A sprung wheel arm on a floor cleaning robot rocks about 12° on a pin held in a steel fork. The pin is needed.

- The fork's walls are 2.66 mm thick, 31.3 mm over their outer faces, each with an 8.0 mm hole. Datum: the outboard face.
- Between them the arm turns on a sintered bronze bush, 8 mm bore and 25 mm long.
- Wear belongs in the bush, so the pin must not turn in the fork.
- Load: 300 N across the pin, and a tilting moment of 14 N m from the offset wheel.
- The pin goes in from outboard and must come out again for service.
- A battery case stands 16 mm beyond the inboard wall. It comes out downward for service.
- The place is splashed with dirty water.
- Make 600 a year.

Splashes and a bronze bush call for a smooth pin that does not rust. I turn it from 303 stainless, which cuts freely, and passivate it.

The shank is 7.96 mm, an easy running fit in the bush. The tilting moment governs: spread along the bush, it and the 300 N bend the pin with roughly 3 N m, or 3,000/49.5 = 61 MPa, well inside the steel's yield.

To stop it turning, the last 2 mm or so under the head grow to 8.07 mm and press 0.07 mm tight into the outboard wall. Only this short collar is tight, so the rest slides in by hand. The collar itself needs a screw clamp, not a hammer: the mild steel yields round it and grips with about 0.15 × 235 MPa × 54 mm² = 1.9 kN, but the wall, 36 mm wide and bent up 16 mm below the pin, folds at 36 × 2.66²/4 × 235/16 = 0.9 kN. To press the pin in, put 0.3 mm shims on both sides of the arm and a socket behind the inboard wall. To press it out, take out the battery and the clip, and set the socket round the head, against the outboard wall.

A 12 mm head, 2.5 mm thick, stops it outboard. Inboard, a groove of 6 mm diameter takes a standard retaining clip, 0.2 mm clear of the wall. The end stands 3.5 mm out of the fork, far from the battery, and is chamfered to find the holes.

The part in FreeCAD (millimetres):

```python
"""Pivot pin."""

import FreeCAD as App
import Part
from FreeCAD import Vector

HEAVY = 2.66
PIVOT_D = 8
ARM_T = 25.4
ARM_PLAY = 0.3
CLIP_GROOVE = 6
FORK_HALF = ARM_T / 2 + ARM_PLAY + HEAVY


def turned(*profile):
    """Revolves (r, z) points about z."""
    points = [Vector(r, 0, z) for r, z in profile]
    face = Part.Face(Part.makePolygon(points + points[:1]))
    return face.revolve(Vector(0, 0, 0), Vector(0, 0, 1), 360)


def pivot_pin_profile():
    """The collar under its head is pressed 0.07 tight into the fork."""
    r, groove = PIVOT_D / 2 - 0.02, -2 * FORK_HALF - 0.2
    return [(r - 0.5, groove - 3.3), (r, groove - 2.8), (r, groove - 0.8), (CLIP_GROOVE / 2, groove - 0.8), (CLIP_GROOVE / 2, groove), (r, groove), (r, 0.2 - HEAVY), (r + 0.055, 0.5 - HEAVY), (r + 0.055, 0), (6, 0), (6, 2), (5.5, 2.5)]


profile = pivot_pin_profile()

result = turned((0, profile[0][1]), *profile, (0, profile[-1][1]))
Part.show(result)
```
